The robot's electrics, about 7 kg, sit on a shelf across the hull with its top at z 400. It joins a bulkhead at x 164 and side walls at y ±424. Behind x 490 the drives hang down to z 402, and behind x 530 to z 396.

Units, with M5 screws about their centres (x, y):
- motor drivers (421, ±250): ±47, ±107
- converter (260, 345): ±52, ±42
- contactor (260, -170): ±27, ±42
- fuse boxes (260, -270) and (260, -350): ±47, ±27
- radio (260, -20): ±37, ±57
- board cover (260, 180): ±45, ±103

The board stands on M3 posts at (±50, ±75) and (±20, -12) from the same centre as its cover.

A 110 mm square mast column passes at (428, 0) and needs steadying sideways. Cables go down at (345, 70). A hex key must reach a clamp screw below (195.5, 54). Screws can't be held from beneath. Forty a year.

With no access from below, every unit must screw into the shelf itself. That sets the thickness: 5 mm gives an M5 screw one diameter of thread, so no nuts or inserts are needed. The piece is flat S235, laser cut and tapped, then welded to the bulkhead and both sides. Steel is the choice because the walls are steel.

It runs from x 164 to 500, enough for the motor drivers and for a closed frame round the mast. The mast's opening is 111 mm square, which leaves 0.5 mm on each side: the column drops in, and the shelf then steadies it. Behind the opening a strip of 16.5 mm remains.

A 32 mm hole passes the cables with room for small plugs, and a 20 mm hole lets the key through to the clamp screw. There are 32 M5 and six M3 threads, all on one face, so tapping takes one set-up.

The part in build123d (millimetres):

```python
"""Shelf."""

import math
from build123d import *

HULL_HALF = 424
BELLY_T = 4
BULKHEADS = (-560, 160)
SHELF_Z, SHELF_T, SHELF_END = 400, 5, 500
COUPLING_X = 172
COUPLING_L = 94
LOCK_SCREWS = [(s * COUPLING_L / 4, 54) for s in (-1, 1)]
MAST_X = 428
COLUMN_W = 110
SHELF_WAY = (345, 70)
UNITS = {"Motor driver": (110, 200, 55, 6), "Converter": (120, 70, 80, 3), "Contactor": (70, 70, 65, 3), "Fuse holder": (110, 40, 40, 5), "Branch fuses": (110, 40, 40, 3), "Radio": (90, 100, 30, 2)}  # sizes, terminals
UNIT_AT = [("Motor driver", 421, -250), ("Motor driver", 421, 250), ("Converter", 260, 345), ("Contactor", 260, -170), ("Fuse holder", 260, -270), ("Branch fuses", 260, -350), ("Radio", 260, -20)]
BOARD_AT = (260, 180)
BOARD_SCREWS = [(a * x, y) for x, y in ((50, -75), (50, 75), (20, -12)) for a in (-1, 1)]  # the middle pair takes the push when fuses are pressed into the board
BOARD_COVER_SCREWS = [(a * 45, b * 103) for a in (-1, 1) for b in (-1, 1)]
UP, DOWN = (Align.CENTER, Align.CENTER, Align.MIN), (Align.CENTER, Align.CENTER, Align.MAX)
CUT = Mode.SUBTRACT


def top(z):
    return Plane.XY.offset(z)


def shifted(points, by):
    return [(p[0] + by[0], p[1] + by[1]) for p in points]


def span(x0, x1, y0, y1, r=0):
    return [(x0, y0, r), (x1, y0, r), (x1, y1, r), (x0, y1, r)]


def centred(w, h, r=0, at=(0, 0)):
    return span(at[0] - w / 2, at[0] + w / 2, at[1] - h / 2, at[1] + h / 2, r)


def outline(points):
    """A face through corners (x, y) or (x, y, radius)."""
    corners, edges = [], []
    for before, here, after in zip(points[-1:] + points, points, points[1:] + points[:1]):
        p, r = Vector(*here[:2]), here[2] if len(here) > 2 else 0
        a, b = (Vector(*before[:2]) - p).normalized(), (Vector(*after[:2]) - p).normalized()
        half = math.radians(a.get_angle(b)) / 2
        corners.append((p + a * (r / math.tan(half)), p + (a + b).normalized() * (r / math.sin(half) - r), p + b * (r / math.tan(half))) if r else (p,))
    for here, after in zip(corners, corners[1:] + corners[:1]):
        if len(here) > 1:
            edges.append(Edge.make_three_point_arc(*here))
        if (after[0] - here[-1]).length > 1e-6:
            edges.append(Edge.make_line(here[-1], after[0]))
    return Face(Wire(edges))


def plate(plane, shape, thickness, mode=Mode.ADD):
    """Extrudes corners or a face from the plane, along its normal."""
    extrude(plane * (outline(shape) if isinstance(shape, list) else shape), abs(thickness), dir=plane.z_dir * math.copysign(1, thickness), mode=mode)


def rounds(plane, points, d, length, mode=Mode.ADD):
    """Cylinders from the plane along its normal, or against it if the length is negative."""
    with Locations(*[plane.location * Pos(*p) for p in points]):
        Cylinder(d / 2, abs(length), align=UP if length > 0 else DOWN, mode=mode)


def holes(plane, points, d, depth):
    rounds(plane, points, d, depth, CUT)


def unit_screws(name):
    return [(a * (UNITS[name][0] / 2 - 8), b * (UNITS[name][1] / 2 + 7)) for a in (-1, 1) for b in (-1, 1)]


with BuildPart() as part:
    face = top(SHELF_Z)
    plate(face, span(BULKHEADS[1] + BELLY_T, SHELF_END, -HULL_HALF, HULL_HALF), -SHELF_T)
    plate(face, centred(COLUMN_W + 1, COLUMN_W + 1, 3, (MAST_X, 0)), -SHELF_T, CUT)  # steadies the foot of the mast
    holes(face, [SHELF_WAY], 32, -SHELF_T)
    holes(face, shifted(LOCK_SCREWS[1:], (COUPLING_X, 0)), 20, -SHELF_T)  # for the key to the pipe coupling
    holes(face, [p for name, x, y in UNIT_AT for p in shifted(unit_screws(name), (x, y))] + shifted(BOARD_COVER_SCREWS, BOARD_AT), 5, -SHELF_T)
    holes(face, shifted(BOARD_SCREWS, BOARD_AT), 3, -SHELF_T)

result = part.part
```
